The rod of a food-machine cylinder comes back in wet with foam, and this part has to wipe it and keep the water out. There is no air pressure behind it.

The rod is 11.95 mm across and moves at up to 1 m/s. Measured inward from the cap's front face, the seat is a 23.5 mm mouth, 2 mm deep, then a groove 25.6 mm across and 3.15 mm wide. A flat steel ring closes the back of the groove. With the rod in, its spanner flats stop 3.8 mm in front of the face, and the lip may not reach them.

It goes in by hand from the front and must stay in without other parts; dealers will replace it. Cleaners are alkaline and acid, and temperatures run from -20 to 80 °C. Yearly need: 5,000.

FKM is chosen for acid cleaners and 80 °C, and compression moulding suits a small solid ring. It stiffens toward -20 °C and strong alkalis can attack it, so both have to be tested.

The lip is 11.2 mm free, so it grips the rod by about 0.4 mm a side. It stands 2.5 mm in front of the face, 1.3 mm short of the flats. A round furrow runs along its root.

The neck is 23.9 mm in the 23.5 mm mouth, which closes the joint to water. Behind it a barb of 24.9 mm catches the groove by 0.7 mm a side. The barb's back is a 30° cone that starts at 22.8 mm, narrower than the mouth, so a thumb can start it. The hollow back, 17 mm wide at the steel ring, lets the rubber give as the barb passes. The body stands 0.5 mm proud, so the mouth leaves no deep pit where water could stand.

CAD program (build123d, mm):

```python
"""Scraper. It wipes the rod and keeps wash water out; the air's pressure ends at the rod seal behind it."""

import math
from build123d import *

SNAP_RAMP = 30
GLAND_AT = 2
GLAND_W = 3.15
SCRAPER_D, SCRAPER_PROUD, SCRAPER_R = 23.5, 0.5, 0.5
WIPER_ROOT, WIPER_PROUD, WIPER_FURROW = 17, 2.5, 0.5  # a round furrow of that radius runs round the wiper's root
SCRAPER_TIGHT, SCRAPER_HOLLOW = 0.4, 17  # oversize in the cap's mouth; the hollow back lets it give
SCRAPER_BARB, SCRAPER_LEAD = 24.9, 1.8  # its cone is narrower than the mouth at the back, and snaps into the groove
ROD_D = 12
LIP_T = 0.9
WIPER_BITE = 0.4
HEEL_GAP = 0.3
RING_AT = GLAND_AT + GLAND_W


def half_section(*corners):
    """Half of a round piece's section, from its corners as (diameter, z)."""
    with BuildSketch(Plane.XZ) as section:
        Polygon(*[(d / 2, z) for d, z in corners], align=None)
    return section.sketch


def circle_at(piece, d, z):
    """The round edge of that diameter at that height."""
    return [e for e in piece.edges().filter_by(GeomType.CIRCLE) if abs(2 * e.radius - d) < 1e-3 and abs(e.arc_center.Z - z) < 1e-3]


def taper(length, degrees):
    """What a cone of that half angle gains in diameter."""
    return 2 * length * math.tan(math.radians(degrees))


lip, nose = ROD_D - 2 * WIPER_BITE, SCRAPER_D + SCRAPER_TIGHT
with BuildPart() as scraper:
    revolve(half_section(
        (lip, -WIPER_PROUD), (lip + 2 * LIP_T, -WIPER_PROUD), (WIPER_ROOT, -SCRAPER_PROUD), (nose, -SCRAPER_PROUD), (nose, GLAND_AT),
        (SCRAPER_BARB, GLAND_AT), (SCRAPER_BARB, RING_AT - SCRAPER_LEAD), (SCRAPER_BARB - taper(SCRAPER_LEAD, SNAP_RAMP), RING_AT),
        (SCRAPER_HOLLOW, RING_AT), (ROD_D + 2 * HEEL_GAP, -SCRAPER_PROUD)))
    fillet(circle_at(scraper, nose, -SCRAPER_PROUD), SCRAPER_R)
    with Locations((0, 0, -SCRAPER_PROUD - WIPER_FURROW / 4)):
        Torus(WIPER_ROOT / 2, WIPER_FURROW, mode=Mode.SUBTRACT)

result = scraper.part
```
